A servomotor drives a robot's centre shaft in line, through a rigid coupling. The part holds the motor behind a mounting plate.

1. Plate: flat, with M5 threads on a 70 mm circle and a central recess 32 mm across and 10.5 mm deep. A 7 mm wide ball bearing lies at the bottom and must be kept in, with about 0.1 mm of play.
2. The driven shaft stands 18 mm out of the plate.
3. Motor: 60 mm square flange, pilot 50 mm across and 3 mm high, four M5 screws on 70 mm, shaft 30 mm long. The shaft ends must not touch.
4. Coupling: 26 mm across, 39 mm long.
5. Other motors come within 33 mm of the axis on both sides.
6. Motor mass 2.1 kg, rated torque 1.3 N m; the axis is held to a peak of 1.1 N m at the motor.
7. 800 a year.

Length comes first: 18 mm of driven shaft, a 2 mm gap and 30 mm of motor shaft make 50 mm. The body is a 60 mm square, the same as the motor's flange, and so stays clear of the motors on either side.

Square bar of 6061-T6 already has nearly this section, so milling only has to round the four long edges to 5 mm and finish the ends and bores. The loads are too small to call for steel.

A 28 mm bore runs through and gives the coupling 1 mm all round. At the motor's end a 50 mm seat, 4 mm deep, centres the pilot.

At the other end a spigot, 0.04 mm under 32 mm, centres the spacer in the plate's recess. It is 3.4 mm long where 3.5 mm is free, and so keeps the bearing in with 0.1 mm of play. Four long screws pass through motor and spacer into the plate, so the spacer needs no threads.

The model, in build123d:

```python
"""Motor spacer."""

import math
from collections import namedtuple
from build123d import *

WAYS = {"+X": (1, 0, 0), "-X": (-1, 0, 0), "+Y": (0, 1, 0), "-Y": (0, -1, 0), "+Z": (0, 0, 1), "-Z": (0, 0, -1)}
ORIGIN = (0, 0, 0)
CLEARANCE = {3: 3.4, 4: 4.5, 5: 5.5, 6: 6.6, 8: 9, 10: 11, 12: 13.5, 16: 18, 20: 22}
DRILL_POINT = 140
PLAY = 0.04
PIN_FLOAT = 0.5  # a register centres each joint; its pin only clocks it, and floats so far each way in a radial slot
Holes = namedtuple("Holes", "kind way points d depth through spot pitch toward", defaults=(None,))
Bore = namedtuple("Bore", "at way d depth lead", defaults=(0,))
Motor = namedtuple("Motor", "frame flange stator brake resolver cap pilot spigot pcd screw shaft reach key draw plug")
Bearing = namedtuple("Bearing", "bore outside width")


def plane(at=ORIGIN, way="+Z"):
    return Plane(tuple(at), x_dir=(0, 1, 0) if "X" in way else (1, 0, 0), z_dir=WAYS[way])


def place(at=ORIGIN, way="+Z", spin=0):
    return plane(at, way).location * Rot(0, 0, spin)


def polar(r, angle):
    return r * math.cos(math.radians(angle)), r * math.sin(math.radians(angle))


def spaced(count):
    return tuple((k + 0.5) * 360 / count for k in range(count))


def ring(at, way, pcd, angles):
    return [tuple(plane(at, way).from_local_coords(polar(pcd / 2, a))) for a in angles]


def clear(way, points, size, depth, spot=None):
    return Holes("drill", way, points, CLEARANCE[size], depth, True, spot, None)


def motor_ring(motor, at, way, spin=0):
    return ring(at, way, motor.pcd, [a + spin for a in spaced(4)])


SMALL = Motor(60, 8, 84, 34, 24, 56, 50, 3, 70, 5, 14, 30, (5, 2), 0, 17)
B6804 = Bearing(20, 32, 7)
END_PLAY = 0.1
NOTCH_DEPTH = 1.5
MOTOR_PLATE_T = 12
SPACER_L = 50
REAR_SHOULDER = 1.5  # left in the plate under the bearing, which the spacer's spigot shuts in
SPACER_SPIGOT = MOTOR_PLATE_T - REAR_SHOULDER - B6804.width - END_PLAY
SPACER_BORES = [Bore((0, 0, SPACER_L), "+Z", SMALL.pilot, 4, 0.5), Bore((0, 0, SPACER_L - 4), "+Z", 28, SPACER_L + SPACER_SPIGOT - 4)]
SPACER_HOLES = [clear("+Z", motor_ring(SMALL, (0, 0, SPACER_L), "+Z"), SMALL.screw, SPACER_L)]


def rounded(points, on=Plane.XY, radius=0):
    """A sketch through the corners (u, v) or (u, v, radius)."""
    with BuildSketch(on) as sketch:
        with BuildLine():
            Polyline([p[:2] for p in points], close=True)
        make_face()
        for u, v, r in [(*p, radius)[:3] for p in points]:
            if r:
                fillet(sketch.vertices().sort_by_distance((u, v, 0))[0], r)
    return sketch.sketch


def revolved(profile, at=ORIGIN, way="+Z"):
    """The profile (r, z) or (r, z, radius) turned about way."""
    on = plane(at, way)
    with BuildPart() as solid:
        revolve(rounded(profile, Plane(on.origin, x_dir=on.x_dir, z_dir=-on.y_dir)), Axis(on.origin, on.z_dir))
    return solid.part


def tube(inner, outer, z0, z1, at=ORIGIN, way="+Z"):
    return revolved([(inner / 2, z0), (outer / 2, z0), (outer / 2, z1), (inner / 2, z1)], at, way)


def pilot_drill(holes):
    """Diameter and full depth of the drill that goes before a tap or reamer."""
    if holes.kind == "tap":
        return round(holes.d - holes.pitch + 0.01, 1), holes.depth + 2 * holes.pitch
    return (holes.d - 0.2, holes.depth + 0.5) if holes.kind == "ream" else (holes.d, holes.depth)


def pin_slot(holes, point):
    """As wide as its pin, H7."""
    with BuildPart() as solid:
        with BuildSketch(Plane(point, x_dir=Vector(holes.toward) - Vector(point), z_dir=WAYS[holes.way]).offset(-holes.depth)):
            SlotCenterToCenter(2 * PIN_FLOAT, holes.d)
        extrude(amount=holes.depth + 0.5)
    return solid.part


def drilled(*sets):
    """What drills, taps, reamers, counterbores and slot mills take away."""
    out = []
    for holes in sets:
        if holes.kind == "slot":
            out += [pin_slot(holes, p) for p in holes.points]
            continue
        r, (drill, deep) = holes.d / 2, pilot_drill(holes)
        mouth = [(0, holes.spot[1] + 1), (holes.spot[0] / 2, holes.spot[1] + 1), (holes.spot[0] / 2, 0), (r, 0)] if holes.spot else [(0, 0.5), (r, 0.5)]
        tip = deep + drill / 2 / math.tan(math.radians(DRILL_POINT / 2))
        end = [(r, -holes.depth - 0.5), (0, -holes.depth - 0.5)] if holes.through else [(r, -holes.depth), (drill / 2, -holes.depth), (drill / 2, -deep), (0, -tip)]
        tool = revolved(mouth + end)
        out += [place(p, holes.way) * tool for p in holes.points]
    return out


def bored(bore):
    """A seat with its lead-in."""
    r = bore.d / 2
    mouth = [(r + bore.lead, 0.5), (r + bore.lead, 0), (r, -bore.lead)] if bore.lead else [(r, 0.5)]
    return revolved([(0, 0.5), *mouth, (r, -bore.depth), (0, -bore.depth)], bore.at, bore.way)


def notched(notch):
    """What a pointed cutter takes away along a notch."""
    start, end, up = Vector(notch.start), Vector(notch.end), Vector(WAYS[notch.way])
    with BuildPart() as solid:
        for rise in (0.05, 2 * NOTCH_DEPTH):
            with BuildSketch(Plane((start + end) / 2 + up * (rise - NOTCH_DEPTH), x_dir=end - start, z_dir=up)):
                SlotCenterToCenter((end - start).length, 2 * rise)
        loft(ruled=True)
    return solid.part


def machine(bores=(), holes=(), notches=()):
    """Cuts seats, holes and notches into the part that is being built."""
    for bore in bores:
        add(bored(bore), mode=Mode.SUBTRACT)
    if holes:
        add(drilled(*holes), mode=Mode.SUBTRACT)
    for notch in notches:
        add(notched(notch), mode=Mode.SUBTRACT)


with BuildPart() as part:
    with BuildSketch():
        RectangleRounded(SMALL.frame, SMALL.frame, 5)
    extrude(amount=SPACER_L)
    add(tube(0, B6804.outside - PLAY, -SPACER_SPIGOT, 0))
    chamfer(part.edges().sort_by(Axis.Z)[0], 0.5)
    machine(SPACER_BORES, SPACER_HOLES)

result = part.part
```
